Job: to hold two boards of a rope block apart at the end where the rope passes over the sheave, and to let that rope through without chafe.

Distances run from the shell's middle toward the crown, and sideways from the centre line.

- The boards are 32 mm apart. The spacer finishes flush with their outline: crown end at 109 mm, sides of 170 mm radius giving 168 mm breadth at the middle, corners of 30 mm.
- The sheave's rim reaches 53 mm and its groove bottom 47 mm.
- The rope is 24 mm, 26 mm when wet, and needs about 5 mm to spare. It enters and leaves at the sides.
- Two 8 mm rivets pass at 90 mm, 32 mm to each side.
- Load: rivet clamping and knocks only.
- Wet, salty service; 600 a year.

The rope's path shapes this piece. A wet rope seated in the groove reaches 47 + 26 = 73 mm, so a flat face at 70 mm would foul it. A hollow of 16 mm radius, 9 mm deep, runs right across and opens the way to 79 mm. That leaves 6 mm over the wet rope.

The hollow is 28.8 mm wide at the face, so a 1.6 mm land stays on each side instead of a feather edge. Between its floor and the rivet holes are 6.8 mm of wood. At both mouths, from 60 mm out, a second round cut of 14 mm radius turns away by 35 degrees, so that the rope meets no sharp corner.

Ash is strong enough for clamping and knocks. The piece is routed from planed strip in two set-ups, which suits round hollows, and then oiled. Two 8.4 mm holes take the rivets and keep it from turning.

The part in FreeCAD (millimetres):

```python
"""Crown spacer."""

import math

import FreeCAD as App
import Part
from FreeCAD import Vector

LENGTH, BREADTH = 218, 168
SIDE_R, CORNER_R = 170, 30
SLOT_W = 32
SLOT_CROWN = 70
HOLLOW_R, HOLLOW_DEPTH = 16, 9  # rope way through the crown spacer
MOUTH_R, MOUTH_ANGLE, MOUTH_Y = 14, 35, 60  # bevel round each mouth of the rope way, and where it starts
RIVET_HOLE = 8.4
RIVET_X = 90
RIVET_Y = 32
SIDE_C = SIDE_R - BREADTH / 2  # from the middle to the centre of a side's arc


def side_y(x):
    """Half the breadth of the shell at x, on the long arcs."""
    return math.sqrt(SIDE_R**2 - x**2) - SIDE_C


def spacer(slot_end):
    """What lies beyond the slot: two long arcs and a blunt end."""
    end = LENGTH / 2
    middle = (slot_end + end) / 2
    z = -SLOT_W / 2
    a = Vector(slot_end, -side_y(slot_end), z)
    b = Vector(end, -side_y(end), z)
    c = Vector(end, side_y(end), z)
    d = Vector(slot_end, side_y(slot_end), z)
    outline = Part.Wire([
        Part.Arc(a, Vector(middle, -side_y(middle), z), b).toShape(),
        Part.LineSegment(b, c).toShape(),
        Part.Arc(c, Vector(middle, side_y(middle), z), d).toShape(),
        Part.LineSegment(d, a).toShape(),
    ])
    body = Part.Face(outline).extrude(Vector(0, 0, SLOT_W))
    corners = [
        e for e in body.Edges
        if e.BoundBox.ZLength > SLOT_W / 2 and e.BoundBox.XMin > middle
    ]
    body = body.makeFillet(CORNER_R, corners)
    for y in (RIVET_Y, -RIVET_Y):
        body = body.cut(Part.makeCylinder(RIVET_HOLE / 2, SLOT_W, Vector(RIVET_X, y, z)))
    return body


hollow = Part.makeCylinder(
    HOLLOW_R,
    BREADTH,
    Vector(SLOT_CROWN + HOLLOW_DEPTH - HOLLOW_R, BREADTH / 2, 0),
    Vector(0, -1, 0),
)

result = spacer(SLOT_CROWN).cut(hollow)
for side in (1, -1):
    mouth = Part.makeCylinder(
        MOUTH_R, 4 * MOUTH_R, Vector(-MOUTH_R, 2 * MOUTH_R, 0), Vector(0, -1, 0)
    )
    mouth.rotate(Vector(0, 0, 0), Vector(0, 0, 1), -side * MOUTH_ANGLE)
    mouth.translate(Vector(SLOT_CROWN + HOLLOW_DEPTH, side * MOUTH_Y, 0))
    result = result.cut(mouth)

result = result.removeSplitter()
Part.show(result)
```
